Inside a robot's wrist joint, one piece must hold motor winding, front bearing and shaft seal in line with the gear. Heights are from the housing's shelf, on which it stands; the gear lies below.

- Shelf: bore Ø36, 7 deep. Gear grease must not pass it. A flange on the turning shaft begins at −5.5.
- Shaft seal: Ø27 × 4, on a Ø19 land between −5.5 and 0.
- Front bearing: Ø26 × 5, from 0 to 5. It takes the wave generator's thrust both ways, also when warm.
- Stator: Ø55, core from 9 to 23; the winding stands out 3.5 at each end, within radius 26.
- Rear shield: seats at 29.5 and is centred in a Ø55 bore, 1.5 deep.
- Four M4 screws on a 65 circle run past outside and clamp shield, frame and shelf together.
- The motor peaks at 0.7 N·m and warms the piece.
- 4,500 a year.

The air gap and the gear both depend on these seats being concentric, so they belong in one turned piece. I use 6061-T6, which also leads the winding's heat into the shelf.

It is a cup of Ø59, which clears the M4 screws, with a wall of 2 mm round the stator. The stator is glued into a Ø55.04 bore against a 1 mm ledge. The cup's floor lies at height 5, so the winding ends 0.5 mm above it. The same bore runs on to the rear and centres the shield.

The floor is as thick as the bearing, which is glued in: aluminium grows more than steel when warm, and a press fit would loosen. A 1 mm lip parts bearing and seal.

Below the shelf's face a Ø35.96 nose, 5 mm long, centres the frame and holds the seal. A groove round it, 1.25 mm deep from the bore, takes a 1.5 mm O-ring at 17% squeeze and keeps the grease down.

CAD program (FreeCAD, mm):

```python
"""Small motor frame. z counts from the joint's output seam; the shelf's face, the brief's zero, lies at z = 35.5."""

import math
import FreeCAD as App
import Part
from FreeCAD import Vector

EDGE, LEAD_IN = 0.3, 0.5                                 # chamfers
PILOT_PLAY = 0.04
GLUE_GAP = 0.04
SLIP_FIT = 0.02
CORD_DROP = 2.5
CORD_GROOVE = 1.25
CORD_WIDTH = 2
SHELF = 7
LIP = 1
SPACER = 4
FRAME_WALL = 2
CARRIER_PLATE = 5
CARRIER_WEB = 1.5
SPRING = 1


class Joint:
    """One size of joint. z runs from the output seam to the cap, and the side port points along +x."""

    def __init__(self, shelf, nose_r, floor, stator_r, stack, rotor_hub, bearing, shaft_seal):
        self.shelf = shelf              # top of the circular spline, on the housing's shelf
        self.nose_r = nose_r            # the motor frame's pilot
        self.floor = floor              # floor of the motor frame
        self.stator_r = stator_r
        self.stack = stack
        self.rotor_hub = rotor_hub      # stands out toward the rear bearing
        self.bearing = bearing          # number, bore, outside, width, inner ring's outside
        self.shaft_seal = shaft_seal    # bore, outside, width

    shelf_top = property(lambda j: j.shelf + SHELF)
    seat_r = property(lambda j: j.bearing[2] / 2)
    front_bearing = property(lambda j: j.floor - j.bearing[3])
    nose = property(lambda j: j.front_bearing - LIP - j.shaft_seal[2])
    stack_z = property(lambda j: j.floor + SPACER)
    rear_bearing = property(lambda j: j.stack_z + j.stack + j.rotor_hub)
    spring_z = property(lambda j: j.rear_bearing + j.bearing[3])
    brake_z = property(lambda j: j.spring_z + SPRING + CARRIER_WEB)
    frame_top = property(lambda j: j.brake_z - CARRIER_PLATE)
    frame_r = property(lambda j: j.stator_r + FRAME_WALL)
    cord_z = property(lambda j: j.shelf_top - CORD_DROP)


SMALL = Joint(shelf=28.5, nose_r=18, floor=40.5, stator_r=27.5, stack=14, rotor_hub=4,
              bearing=(6803, 17, 26, 5, 19.9), shaft_seal=(19, 27, 4))


def outline(points):
    """A profile's corners; a third number breaks that corner by so much."""
    corners = []
    for before, (r, z, *size), after in zip(points[-1:] + points[:-1], points, points[1:] + points[:1]):
        for other in (before, after) if size else ():
            share = size[0] / math.dist((r, z), other[:2])
            corners.append((r + (other[0] - r) * share, z + (other[1] - z) * share))
        if not size:
            corners.append((r, z))
    return corners


def section(points):
    """Half the section of a round piece, as radius and height."""
    corners = [Vector(r, 0, z) for r, z in outline(points)]
    return Part.Face(Part.makePolygon(corners + corners[:1]))


def frame_profile(j):
    nose, seal, lip = j.nose_r - PILOT_PLAY / 2, j.shaft_seal[1] / 2, j.seat_r - 1.5
    stator, winding, seat = j.stator_r + GLUE_GAP / 2, j.stator_r - 1, j.seat_r + SLIP_FIT / 2
    root, low, high = j.nose_r - CORD_GROOVE, j.cord_z - CORD_WIDTH / 2, j.cord_z + CORD_WIDTH / 2
    return [(seal, j.nose, EDGE), (nose, j.nose, LEAD_IN), (nose, low), (root, low), (root, high), (nose, high),
            (nose, j.shelf_top), (j.frame_r, j.shelf_top, EDGE), (j.frame_r, j.frame_top, EDGE),
            (stator, j.frame_top, EDGE), (stator, j.stack_z), (winding, j.stack_z), (winding, j.floor), (seat, j.floor, EDGE),
            (seat, j.front_bearing), (lip, j.front_bearing), (lip, j.front_bearing - LIP), (seal, j.front_bearing - LIP)]


j = SMALL

result = section(frame_profile(j)).revolve(Vector(0, 0, 0), Vector(0, 0, 1), 360)
Part.show(result)
```
